On each side of a dredging robot a pair of upright plates, 30 mm apart, forms a fork for the lifting head; this is the outer plate, 120 a year. Datum is the head's 25 mm pivot pin, level with the top of the 3 mm deck, which begins 50 mm aft. A cylinder's 16 mm pin sits 110 aft and 107 up, and pulls forward with 3.9 kN on this plate. Both pins are held by small keepers, each with two M6 screws 26 apart: 19.5 above the pivot, 15 below the other pin. A 12 mm lock pin passes at 38 aft, 18 up, and needs a parking place. A camera's seat closes the top at 132 up, from 127 to 189 aft. The hull's wall crosses at 353 aft, a lifting eye at 528. One leg of a lifting sling, 1.2 kN, attaches here by a shackle, clear of the camera.

The cylinder pulls 107 mm above a thin deck, a moment of 0.42 kN m. A tail therefore runs aft along the deck, 48 mm high as far as the hull's wall and tapering to 20 at the lifting eye, and spreads that moment over a long weld.

8 mm S235 is enough at the pins: 3.9 kN on a 16 mm hole is 30 MPa. The plate is laser cut, and the pin holes are reamed in line through the welded chassis, so weld distortion doesn't misalign them. Two tabs, 40 mm long, drop into slots in the deck and place the plate.

The sling's ear stands ahead of the camera, with a 14 mm hole in an 18 mm radius; 1.2 kN gives 7 MPa beside the hole. The lock pin has 12.6 mm holes, one for locking and one farther aft for parking. A window between the cylinder's pin and the deck saves weight.

The model, in build123d:

```python
"""Outer tower plate."""

import math
from build123d import *

SIDES = (1, -1)  # aft, forward
SHEET = 3
THICK = 8
LOOSE = 0.3
DECK_Z = 250
DECK_Y = (560, 1385)
LID_Y = 1110
HULL_L = 494
HULL_FRONT = LID_Y - HULL_L / 2
EYE_Y = 1042
PIVOT = (510, 250)
PIVOT_NOSE = 28
RAM_BASE = (620, 357)
PIVOT_D = 25
PIN_D = 16
KEEPER_GRIP, KEEPER_SIZE, KEEPER_SCREW_X = 3, (46, 20), 13
TOWER_TOP = 382
TOWER_TAIL_Y = EYE_Y - THICK / 2
TOWER_TAIL_H = 48
TAB_L = 40
TOWER_TAB_YS = (600, 980)
SHACKLE, SHACKLE_D, SHACKLE_R = (586, 394), 14, 18
LOCK_D, LOCK_R, LOCK_ANGLE, LOCK_LIFT, LOCK_PARK = 12, 42, 50, 25, (790, 272)  # for work under the head, a pin locks an arm to its tower at this lift; it is parked aft


def polar(r, angle):
    return r * math.cos(math.radians(angle)), r * math.sin(math.radians(angle))


def about(origin, *points):
    """Points of the side view, measured from a piece's own origin."""
    return [(y - origin[0], z - origin[1]) for y, z in points]


def keeper_screws(pin_d):
    """The keeper lies under its pin, or over the pivot's, and bites KEEPER_GRIP into it."""
    reach = pin_d / 2 - KEEPER_GRIP + KEEPER_SIZE[1] / 2
    return [(s * KEEPER_SCREW_X, reach if pin_d == PIVOT_D else -reach) for s in SIDES]


def keeper_holes(pin, pin_d):
    return [(pin[0] + a, pin[1] + b) for a, b in keeper_screws(pin_d)]


TOWER_PIN = about(PIVOT, RAM_BASE)[0]
TOWER_KEEPER_HOLES = keeper_holes((0, 0), PIVOT_D) + keeper_holes(TOWER_PIN, PIN_D)
shackle = True

front, low, tail = PIVOT[0] - PIVOT_NOSE, PIVOT[1] - PIVOT_NOSE, DECK_Z + TOWER_TAIL_H
with BuildPart() as tower:
    with BuildSketch() as outline:
        Polygon(*about(PIVOT, (front, low), (PIVOT[0] + 8, low), (DECK_Y[0], DECK_Z - 6), (DECK_Y[0], DECK_Z), (TOWER_TAIL_Y, DECK_Z), (TOWER_TAIL_Y, DECK_Z + 20), (HULL_FRONT + 10, tail), (708, tail),
                       (695, TOWER_TOP), (604, TOWER_TOP), (558, 320), (front, PIVOT[1] + 30)), align=None)
        fillet(outline.vertices().sort_by_distance((-PIVOT_NOSE, -PIVOT_NOSE))[0], PIVOT_NOSE)
        for corner in about(PIVOT, (front, PIVOT[1] + 30), (PIVOT[0] + 8, low), (708, tail), (558, 320)):
            fillet(outline.vertices().sort_by_distance(corner)[0], 16)
        with Locations(*about(PIVOT, *[(y, DECK_Z) for y in TOWER_TAB_YS])):
            Rectangle(TAB_L, SHEET, align=(Align.CENTER, Align.MAX))
        if shackle:
            with Locations(*about(PIVOT, SHACKLE)):
                Circle(SHACKLE_R)
                Rectangle(2 * SHACKLE_R, 3 * SHACKLE_R, align=(Align.CENTER, Align.MAX))
                Circle(SHACKLE_D / 2, mode=Mode.SUBTRACT)
        with BuildSketch(mode=Mode.SUBTRACT) as window:
            Polygon(*about(PIVOT, (566, 274), (680, 274), (670, 318), (600, 318)), align=None)
            fillet(window.vertices(), 10)
        Circle(PIVOT_D / 2, mode=Mode.SUBTRACT)
        with Locations(TOWER_PIN):
            Circle(PIN_D / 2, mode=Mode.SUBTRACT)
        with Locations(*TOWER_KEEPER_HOLES):
            Circle(3, mode=Mode.SUBTRACT)
        with Locations(polar(LOCK_R, LOCK_ANGLE - LOCK_LIFT), *about(PIVOT, LOCK_PARK)):
            Circle(LOCK_D / 2 + LOOSE, mode=Mode.SUBTRACT)
    extrude(amount=THICK / 2, both=True)

result = tower.part
```
